The lower plate ties together the three 40 mm square posts of a floor robot's frame, at (0,−230) and (±144.5,65) mm from the centre, x left and y back, with its underside 134 mm above the floor. It must let through 100 mm brush motors that rise 11 mm past its underside at (±170,−170) and (0,−70), up to 1.5 mm further forward, lift gear 74 mm either side of the middle, whose pins draw out to x=±116 at y=−6 and −34, the drives' cables at (±110,0) and (±102,−30), and 150 mm wheels at x=±243 to ±293, with hub screws that reach in to ±233, whose axle, at y=0 and 75 mm up, can rise 6.4 and shift 2.3 mm forward. The upper corners of the wheels' rockers stop against its underside, at y=−37 and 167; behind y=230 the squeegee swings. Side covers slide 13 mm back on 8 mm guides from (±208,−56), (±208,56) and (±262,135), each against a 24 mm spring from (±215,104), and the bumper's ribs, which end on a circle of 320 mm radius about (0,−2), must land on the plate after 12 mm, when the recess for the bumper's pull tab, within x=±58, reaches back to y=−281; 1,500 a year.

What is left between the moving things is an open ring, which a laser cuts in one piece from 6 mm S235.

The front edge follows a circle of 320 mm radius about (0,10). That is 12 mm behind the bumper's ribs all along the curve, so a blow goes straight into the frame at the end of the travel. A notch in the middle, 144 mm wide and back to y=−277, keeps 4 mm to the pull tab's recess.

The openings come from the moving parts at their worst. The brush motors keep 2.5 mm in front as they pass, and the tyres about 8 mm with a rocker fully raised; the screw heads on the wheels' hubs pass 3 mm from the sides of their openings. The plate ends at y=190, clear of the squeegee.

Each post's hole is 40.6 mm square and set 0.3 mm back. The plate is pushed against the fronts of all three posts for welding, and has room on their other sides, so tube tolerances don't jam it. The guides' slots are 21 × 8.4 mm: 13 mm of travel for an 8 mm guide. Each spring sits on a tongue cut into its own window, which saves a bracket.

CAD program (CadQuery, mm):

```python
"""Lower plate; z = 0 is its underside. It is pushed back against the fronts of the posts for welding, and has room on their other sides."""

import cadquery as cq

BUMPER_TRAVEL = 12
SIDE_BOSSES = [(208, -56), (208, 56), (262, 135)]
SIDE_TRAVEL = BUMPER_TRAVEL + 1
SIDE_SPRING = (215, 104)
GUIDE_D = 8
GUIDE_PLAY = 0.4
NECK_HALF = 176
LOWER_T = 6
LOWER_R = 320
LOWER_SHIFT = 10
POST = 40
ROCKER_T = 10
ROCKER_GAP = 1.5
ROCKER_PIVOT = (65, 102)
ROCKER_X = NECK_HALF - ROCKER_T - ROCKER_GAP - POST / 2
POSTS = [(0, -230), (ROCKER_X, ROCKER_PIVOT[0]), (-ROCKER_X, ROCKER_PIVOT[0])]
STUD_GAP = 26
STUD_HEX = 2
WELD_GAP = 0.6


def outline(points):
    """A prism as thick as the plate through corners (x, y) or (x, y, radius)."""
    body = cq.Workplane("XY").polyline([p[:2] for p in points]).close().extrude(LOWER_T)
    for x, y, *radius in points:
        if radius:
            corner = cq.selectors.NearestToPointSelector((x, y, LOWER_T / 2))
            body = body.edges(corner).fillet(radius[0])
    return body


def oblong(x0, x1, y0, y1, r):
    return outline([(x0, y0, r), (x1, y0, r), (x1, y1, r), (x0, y1, r)])


def both_sides(points):
    """A whole outline from its half on +x."""
    return points + [(-p[0], *p[1:]) for p in reversed(points) if p[0]]


def mirrored(spots):
    return [(side * x, *rest) for x, *rest in spots for side in (1, -1)]


def slot(width, height, x, y, r):
    return oblong(x - width / 2, x + width / 2, y - height / 2, y + height / 2, r)


plate = (
    cq.Workplane("XY")
    .circle(LOWER_R)
    .extrude(LOWER_T)
    .intersect(cq.Workplane("XY").center(0, LOWER_SHIFT).circle(LOWER_R).extrude(LOWER_T))
)

well = [(108, 330), (108, 22, 5), (140, 22, 8), (140, -50, 8), (96, -50, 8), (96, -110, 8), (224, -110, 40), (224, -224, 52), (30, -224, 5), (30, -200, 5)]
plate = (
    plate.cut(outline(both_sides(well[::-1])))
    .cut(oblong(-330, 330, 190, 330, 1))
    .cut(oblong(-72, 72, -330, LOWER_SHIFT - 287, 6))
)

for x in (290, -290):  # for the wheels
    plate = plate.cut(slot(120, 128, x, 0, 10))

for x, y in POSTS:
    plate = plate.cut(slot(POST + WELD_GAP, POST + WELD_GAP, x, y + WELD_GAP / 2, 3))

plate = plate.cut(
    cq.Workplane("XY")
    .pushPoints([(x, y + SIDE_TRAVEL / 2) for x, y in mirrored(SIDE_BOSSES)])
    .slot2D(GUIDE_D + SIDE_TRAVEL, GUIDE_D + GUIDE_PLAY, 90)
    .extrude(LOWER_T)
)

seat = STUD_GAP - STUD_HEX  # a window for each side cover's spring, which sits on a tongue
window = outline(both_sides([(11, -14, 2), (11, seat), (5, seat), (5, seat - 9, 1.5)]))
for x, y in mirrored([SIDE_SPRING]):
    plate = plate.cut(window.translate((x, y, 0)))

result = plate
```
